On a racing quadcopter the camera hangs between two upright plates, and this is the right-hand one. Positions are (forward of the board centre, height above the deck), in mm.
- Its inner face lies against a camera 19 mm wide, 9.5 mm from the centre line.
- Camera screws are M2: the pivot at (32, 17.5), and a second one 6 mm above it when the view is level. That one swings backward through 45 degrees and must stop at both ends.
- A cross post between the plates takes an M3 screw at (35, 4).
- Deck slot: 6.1 x 2.1 mm, 5 deep, centred at 32 forward and 10.5 from the centre line. Roof slot: 4.5 x 2.1 mm with round ends, 2 deep, directly above.
- Posts hold the roof 30 mm above the deck. The nearest is 5 mm across, 41.2 forward and 13.6 from the centre line.
- The camera weighs 15 g and sees 131 m/s² at full thrust, gravity included, plus crashes.
- 2,000 a year.

The flying load is only 0.015 x 131 = 2.0 N, so crashes and fit decide the plate. I rout it from 3 mm aluminium 7075-T6.

A 6 mm foot and a 2.9 mm tab locate it, both thinned to 2 mm for their slots. The shoulders are 30.08 mm apart against posts of 30, so the roof nips the plate when it is screwed down. Cutter reliefs of 1.6 mm at the tab roots let the shoulders seat. At the bottom the rear relief takes the whole short shoulder, so the plate bears there on 1.9 mm ahead of the foot, at full thickness, and along the foot's outer side on the 1 mm step that the thinning leaves.

The pivot is a plain 2.2 mm hole. An arc slot of 6 mm radius spans 45 degrees, and its ends are the stops. The front edge at 38.5 mm clears the post by 0.4 mm. The rear edge steps forward by 4 mm toward the deck.

The part in OpenSCAD (millimetres):

```openscad
// Right side plate.

$fn = 96;

PLATE_T = 5;
TOP_T = 2;
SIDE_T = 3;
THIN_T = 2;
STRAP_T = 1.5;
STRAP_GAP = 3;
PAD_T = 1.5;
BATTERY_Z = STRAP_T + PAD_T;
PLATE_Z = BATTERY_Z + THIN_T + STRAP_GAP;
DECK_Z = PLATE_Z + PLATE_T;
POST_H = 30;
ROOF_Z = DECK_Z + POST_H;
M3_CLEAR = 3.2;
M2_CLEAR = 2.2;
TAB_T = 2;
TAB_L = 2.9;
FOOT_L = 6;
FOOT_H = 4;
NIP = 0.04;  // the shoulders of the upright plates stand so far past each end of the posts, and the top plate clamps them
SHOULDER_LOW = DECK_Z - NIP;
SHOULDER_HIGH = ROOF_Z + NIP;
CAMERA_MOST = 45;
CAMERA_Y = 32;
CAMERA_Z = DECK_Z + 17.5;
LOCK_R = 6;
SIDE_EDGE = [[27.5, SHOULDER_LOW, 0], [27.5, DECK_Z + 9, 3], [23.5, DECK_Z + 16, 3], [23.5, SHOULDER_HIGH, 0]];
SIDE_FRONT = 38.5;
CROSS_Y = 35;
CROSS_Z = DECK_Z + 4;
eps = 0.01;

function unit(v) = v / norm(v);
function polar(r, a) = r * [cos(a), sin(a)];

// Points of the arc of radius r that rounds corner p between its neighbours a and b.
function corner(a, p, b, r) =
    r == 0 ? [p] :
    let (
        u = unit(a - p),
        v = unit(b - p),
        half = acos(u * v) / 2,
        centre = p + unit(u + v) * r / sin(half),
        start = p + u * r / tan(half) - centre,
        from = atan2(start.y, start.x),
        sweep = (180 - 2 * half) * (cross(u, v) < 0 ? 1 : -1),
        n = ceil(abs(sweep) * $fn / 360)
    )
    [for (i = [0 : n]) centre + polar(r, from + sweep * i / n)];

// A face of straight edges through corners [x, y, radius].
module outline(corners) {
    n = len(corners);
    points = [for (c = corners) [c.x, c.y]];
    polygon([
        for (k = [0 : n - 1])
            each corner(points[(k + n - 1) % n], points[k], points[(k + 1) % n], corners[k][2])
    ]);
}

// Corners of a tab, in the order of rising x.
function tab(middle, length, root, reach) = [
    [middle - length / 2, root, 0],
    [middle - length / 2, root + reach, 0],
    [middle + length / 2, root + reach, 0],
    [middle + length / 2, root, 0]
];

function reversed(list) = [for (i = [len(list) - 1 : -1 : 0]) list[i]];

RELIEF_D = 1.6;

// The cutter's reliefs at a tab's root, so that its shoulders seat.
module reliefs(middle, length, root) {
    for (side = [-1, 1])
        translate([middle + side * (length + RELIEF_D) / 2, root])
            circle(d = RELIEF_D);
}

// A round-ended slot of the given width along an arc about the origin.
module slot_arc(r, from, to, width) {
    n = ceil((to - from) * $fn / 360);
    m = $fn / 2;
    step = (to - from) / n;
    polygon([
        for (i = [1 : n - 1]) polar(r + width / 2, from + i * step),
        for (i = [0 : m]) polar(r, to) + polar(width / 2, to + 180 * i / m),
        for (i = [1 : n - 1]) polar(r - width / 2, to - i * step),
        for (i = [0 : m]) polar(r, from) + polar(width / 2, from + 180 + 180 * i / m)
    ]);
}

TOP_TAB = [CAMERA_Y, TAB_L, SHOULDER_HIGH, TOP_T - NIP];
FOOT_TAB = [CAMERA_Y, FOOT_L, SHOULDER_LOW, -FOOT_H];
SIDE_TABS = [TOP_TAB, FOOT_TAB];

// Takes the outer side off a tab, from its root to past its end.
module thinning(middle, length, root, reach) {
    translate([middle - (length + RELIEF_D) / 2, reach > 0 ? root : root + reach - eps, TAB_T])
        cube([length + RELIEF_D, abs(reach) + eps, SIDE_T]);
}

// Lies on its inner face: x is forward of the board centre, and y is height, with the deck's top face at y = 13.
module right_side_plate() {
    difference() {
        linear_extrude(SIDE_T)
            difference() {
                outline(concat(
                    SIDE_EDGE,
                    tab(TOP_TAB[0], TOP_TAB[1], TOP_TAB[2], TOP_TAB[3]),
                    [[SIDE_FRONT, SHOULDER_HIGH, 0], [SIDE_FRONT, SHOULDER_LOW, 0]],
                    reversed(tab(FOOT_TAB[0], FOOT_TAB[1], FOOT_TAB[2], FOOT_TAB[3]))
                ));
                for (t = SIDE_TABS)
                    reliefs(t[0], t[1], t[2]);
                translate([CAMERA_Y, CAMERA_Z]) {
                    slot_arc(LOCK_R, 90, 90 + CAMERA_MOST, M2_CLEAR);
                    circle(d = M2_CLEAR);
                }
                translate([CROSS_Y, CROSS_Z])
                    circle(d = M3_CLEAR);
            }
        for (t = SIDE_TABS)  // the tabs are thinned to their slots
            thinning(t[0], t[1], t[2], t[3]);
    }
}

right_side_plate();
```
